Two of these keep the pivot rod of a floating brush unit in its saddles inside a cleaning robot. Take the rod's axis as datum: the rod is 4.4 mm thick, each saddle is a half-round that ends level with the axis, and 6 mm before and behind it stand bosses with 1.7 mm pilot holes, their tops at the same level. An arm of the unit swings 3.8 mm beside the saddle's middle. The rod turns by only 5 degrees, but must do so freely, since the unit rests on the floor by its own weight. When someone lifts the robot, the unit (0.4 kg, an estimate) hangs 60 mm behind the rod on a stop 30 mm behind it, which pushes the rod up with 4 N, half of it at each saddle. With two in each robot, that makes 60,000 a year.

The load is only 2 N, so free turning and quick fitting decide the shape. A small ABS moulding is enough, and a metal strap would gain nothing.

It is a plate 2 mm thick and 18 mm long with a half-round arch in the middle. The arch's bore is 4.7 mm, which leaves the rod 0.3 mm of play, and its wall is about 1.5 mm. Two 2.5 mm holes, 12 mm apart, take 2.2 mm thread-forming screws into the bosses; their 4.2 mm heads just clear the arch.

The clamp is 6 mm wide, so it ends 0.8 mm short of the swinging arm. It is the same from both ends and cannot be fitted the wrong way round. Everything draws straight from a two-part mould.

CAD program (CadQuery, mm):

```python
"""Tray clamp. Closes a saddle over the tray's pivot, whose axis is its origin."""

import cadquery as cq

SMALL_CLEAR = 2.5
TRAY_PIVOT_D = 4.4
CLAMP_REACH = 6

saddle = (
    cq.Workplane("XZ")
    .circle((TRAY_PIVOT_D + 3.2) / 2)
    .extrude(4, both=True)
    .intersect(cq.Workplane("XY").rect(10, 6).extrude(5, taper=1))
)
pivot = cq.Workplane("XZ").circle((TRAY_PIVOT_D + 0.3) / 2).extrude(4, both=True)

clamp = (
    cq.Workplane("XY")
    .slot2D(2 * CLAMP_REACH + 6, 6)
    .pushPoints([(-CLAMP_REACH, 0), (CLAMP_REACH, 0)])
    .circle(SMALL_CLEAR / 2)
    .extrude(2)
    .union(saddle)
    .cut(pivot)
)

result = clamp
```
